One idler gear serves four places in a cleaning robot's small gearboxes, so 400,000 are needed a year. It turns on a fixed steel pin of 2.0 mm at up to 1,400 rpm, in grease.

Take z = 0 at the lower thrust face. The upper one is at z = 7.9, and both are bosses 4.6 mm across.
- Driver: 12 teeth, module 0.5, 20°, profile shift +0.3, at 16 mm centres. Its teeth cover z = 0 to 4.1.
- Driven wheel: 52 teeth, module 0.5, shift -0.3, also at 16 mm centres, with teeth from z = 3.8 to 6.8. In one place it is a 30-tooth wheel of the same module and shift at 10.5 mm, with teeth from z = 3.8 to 7.7.

Peak tooth force is 15 N at the driven wheel and 4 N at the driver. The robot works indoors, and the gears should run quietly without service.

Both centre distances settle the teeth. At module 0.5, 16 mm with a 12-tooth driver leaves 2 x 16/0.5 - 12 = 52 teeth, and the driven wheel asks for 12 again. So this is a compound gear, moulded in one piece of acetal, which slides well on steel.

The 12-tooth end has a shift of +0.3, because fewer than 17 teeth would otherwise be undercut. The large wheel takes -0.3, which keeps the centres standard. At 15 N on a 3 mm face, with a form factor of 0.3, the small teeth see 15/(3 x 0.5 x 0.3) = 33 MPa at the peak.

The gear is 7.5 mm long, which leaves 0.4 mm of end play. The large wheel is 3 mm wide and, with both gears in the middle of their play, lies 0.6 mm clear of the next one. A recess 1.2 mm deep thins its web to 1.8 mm. The hub inside it is 8.6 mm across, so the gate can sit outside the thrust boss. The bore is 2.12 mm.

The part in CadQuery (millimetres):

```python
"""First gear."""

import math
import cadquery as cq

DRAFT = 1.0
PIN_D = 2.0
MODULE = 0.5
SHIFT = 0.3
BACKLASH = 0.08
PINION_TEETH = 12
GEAR_TEETH = 52
GEAR_FACE = 3.0
FIRST_L = 7.5
GEAR_HUB_D = 8.6  # leaves room for the gate outside the boss that the hub runs on


def polar(r, angle):
    return r * math.cos(math.radians(angle)), r * math.sin(math.radians(angle))


def teeth(module, count, shift, z0, gap_first=False):
    """Involute gear of 20 degrees with a tooth, or a gap, on +x."""
    pitch, alpha = module * count / 2, math.radians(20)
    base, tip, root = pitch * math.cos(alpha), pitch + module * (1 + shift), pitch - module * (1.25 - shift)
    thick = module * (math.pi / 2 + 2 * shift * math.tan(alpha)) - BACKLASH

    def half(r):
        angle = math.acos(base / max(r, base))
        return math.degrees(thick / (2 * pitch) + math.tan(alpha) - alpha - math.tan(angle) + angle)

    start = max(root, base)
    middle = start + 0.4 * (tip - start)
    step = 360 / count
    first = step / 2 if gap_first else 0

    outline = cq.Workplane("XY", origin=(0, 0, z0)).moveTo(*polar(root, first - half(start)))
    for i in range(count):
        a = first + i * step
        if start > root:
            outline = outline.lineTo(*polar(start, a - half(start)))
        outline = (
            outline.threePointArc(polar(middle, a - half(middle)), polar(tip, a - half(tip)))
            .lineTo(*polar(tip, a + half(tip)))
            .threePointArc(polar(middle, a + half(middle)), polar(start, a + half(start)))
        )
        if start > root:
            outline = outline.lineTo(*polar(root, a + half(start)))
        outline = outline.threePointArc(polar(root, a + step / 2), polar(root, a + step - half(start)))
    return outline.close()


gear = teeth(MODULE, GEAR_TEETH, -SHIFT, 0, True).extrude(GEAR_FACE)
pinion = teeth(MODULE, PINION_TEETH, SHIFT, GEAR_FACE).extrude(FIRST_L - GEAR_FACE)

# ring pocket in the underside, narrowing toward its floor
depth = 1.2
lean = depth * math.tan(math.radians(5 * DRAFT))
pocket = (
    cq.Workplane("XZ")
    .polyline([
        (GEAR_HUB_D / 2, 0),
        (21 / 2, 0),
        (21 / 2 - lean, depth),
        (GEAR_HUB_D / 2 + lean, depth),
    ])
    .close()
    .revolve(360, (0, 0, 0), (0, 1, 0))
)

bore = cq.Workplane("XY").circle((PIN_D + 0.12) / 2).extrude(FIRST_L)

result = gear.union(pinion).cut(pocket).cut(bore)
```
